Hinged flaps close the rear of a mower deck. They must open outward for grass but never swing in under a foot. This part stops them.

All heights are below the deck's flat underside:
- The flaps hang close behind this part, from 16 mm down, and reach 89 mm.
- The blade passes at 72 to 76 mm, with wings that rise to 60 mm, and its tips come within 57 mm of the flaps.
- Clippings must still get out to the rear.
- It is welded to the deck and to skirts 570 mm apart inside, with 3 mm bend radii in the corners.
- Two ribs, 40 mm deep, meet its front face with their outer sides 77 mm from the middle.
- Kicks, stones and wet grass.
- 600 a year.

A fixed wall across the whole deck holds every flap with one piece. It is a flat 4 mm S235 plate, laser-cut and 570 mm wide, so it can be welded to both skirts. Its upper corners are chamfered by 4 mm to clear the bend radii.

It is 66 mm deep. That backs each flap over most of its length but leaves the last 23 mm open below the wall for clippings.

More clippings leave through four outlets of 84 × 32 mm. They lie between 14 and 46 mm down, which leaves a 20 mm strip along the lower edge for the flaps to rest on. The outlets start 88 mm from the middle, clear of the ribs' welds, and 14 mm of plate remains between neighbours. Their 10 mm corner radii keep cracks from starting and grass from catching.

CAD program (CadQuery, mm):

```python
"""Flap stop. A fixed wall inside the rear flaps: it keeps a foot from the blade, and lets the clippings out below it and by four outlets."""

import cadquery as cq

SIDES = (-1, 1)  # right, left
PLATE = 4
DECK_T = 3
DECK_HALF = 288
FLAP_STOP_H = 66
OUTLET_Y = (130, 228)
OUTLET = (84, 32)

DECK_INSIDE = DECK_HALF - DECK_T

half = [(DECK_INSIDE - 4, 0), (DECK_INSIDE, -4), (DECK_INSIDE, -FLAP_STOP_H)]
outlets = (
    cq.Workplane("XY")
    .pushPoints([(s * y, -FLAP_STOP_H / 2 + 3) for y in OUTLET_Y for s in SIDES])
    .rect(*OUTLET)
    .extrude(PLATE)
    .edges("|Z")
    .fillet(10)
)

result = (
    cq.Workplane("XY")
    .polyline([*half, *((-y, z) for y, z in half[::-1])])
    .close()
    .extrude(PLATE)
    .cut(outlets)
)
```
